Where the cable harness of a robot arm rises through the floor of the outer link, it needs a firm point to be tied to before it branches to the motors.

Take the axis of the cable hole as x = 0 and the floor as z = 0.

- The bundle is 15 mm thick and is tied 90 mm up, with its middle at x = -15.5.
- The hole's rubber lip reaches 19.5 mm from the axis.
- Two screw heads, 8.5 mm across, stand at x = -17, y = ±19.
- Two M4 threads lie at x = -54, y = ±12, in a floor 8 mm thick.
- Allow for a pull of 50 N at the tie, in any direction.

The arm swings fast, in a dry hall. 800 a year.

The post is an angle, laser-cut from S235, bent once and zinc-plated.

Its upright face stands at x = -23, where the bundle rests against it and the rubber lip stays 3.5 mm clear. It is 110 mm high, so 20 mm of metal remain above the tie. At 20 mm wide it keeps 4.7 mm sideways from the two screw heads.

Straight edges would not hold the tie against a pull along the post: only friction would stand against the 50 N. So each edge has a notch 5 mm high and 2 mm deep, with its middle 90 mm up, for a strap of up to 4.8 mm. That leaves 16 mm of width behind the 15 mm bundle. The laser leaves the upright's edges sharp, where the strap and the branching wires bear on them: they are broken by 0.5 mm, notches and top included, before plating. The break runs on round the bend to the wide foot. The two top corners are rounded by 4 mm, for the wires that branch off sideways.

The pull decides the thickness. At the foot, 50 N x 85 mm = 4,250 N mm. With 4.76 mm plate the section modulus is 20 x 4.76² / 6 = 75 mm³, less about 1% for the broken edges, so the stress is 57 MPa. Thin sheet of 1.9 mm would see over 350 MPa and bend.

The foot widens to 40 mm for the two M4 screws and ends at x = -63. The bend has a 5 mm inside radius, about the plate's thickness.

The part in OpenSCAD (millimetres):

```openscad
// Harness post.

$fn = 96;
eps = 0.01;

clear_4 = 4.5;
thick_sheet = 4.76;
edge_break = 0.5;  // on the cut edges that strap and wires bear on
post_screws = [[-54, -12], [-54, 12]];

// harness post
heel = -63;
neck = -45;
face = -23;
wide = 40;
high = 110;
tongue = 20;
r = 5;
tie = 90;
notch = [5, 2];  // its notches for the strap: height, depth
corner = 4;

t = thick_sheet;
bend = [face - t - r, 0, t + r];  // centre of the bend


// Cross-section of the tongue, with its four edges broken
module section() {
    hull() {
        square([t, tongue - 2 * edge_break], center = true);
        square([t - 2 * edge_break, tongue], center = true);
    }
}

// Rounded top corner of the upright, with both rims broken
module corner_disc() {
    rotate([0, 90, 0]) hull() {
        cylinder(r = corner, h = t - 2 * edge_break, center = true);
        cylinder(r = corner - edge_break, h = t, center = true);
    }
}

module upright() {
    hull() {
        translate([face - t / 2, 0, bend.z - eps])
            linear_extrude(1) section();
        for (side = [-1, 1])
            translate([face - t / 2, side * (tongue / 2 - corner), high - corner])
                corner_disc();
    }
}

module bend_round() {
    translate(bend) rotate([90, 0, 0]) rotate([0, 0, -90])
        rotate_extrude(angle = 90)
            translate([r + t / 2, 0]) section();
}

module foot() {
    translate([neck - 1, 0, t / 2]) rotate([0, 90, 0])
        linear_extrude(bend.x - neck + 1 + eps) section();
}

// Strap notch through the upright, flared at both faces
module notch_cut() {
    w = 2 * notch[1];
    h = notch[0];
    cube([t + 2 * eps, w, h], center = true);
    for (m = [0, 1])
        mirror([m, 0, 0])
            translate([t / 2 - edge_break, 0, 0]) rotate([90, 0, 90])
                linear_extrude(2 * edge_break,
                               scale = [(w + 4 * edge_break) / w, (h + 4 * edge_break) / h])
                    square([w, h], center = true);
}

module pad() {
    translate([(heel + neck) / 2, 0, 0])
        linear_extrude(t)
            offset(r = corner)
                square([neck - heel - 2 * corner, wide - 2 * corner], center = true);
}


difference() {
    union() {
        upright();
        bend_round();
        foot();
        pad();
    }
    for (side = [-1, 1])
        translate([face - t / 2, side * tongue / 2, tie]) notch_cut();
    for (p = post_screws)
        translate([p.x, p.y, -eps]) cylinder(d = clear_4, h = t + 2 * eps);
}
```
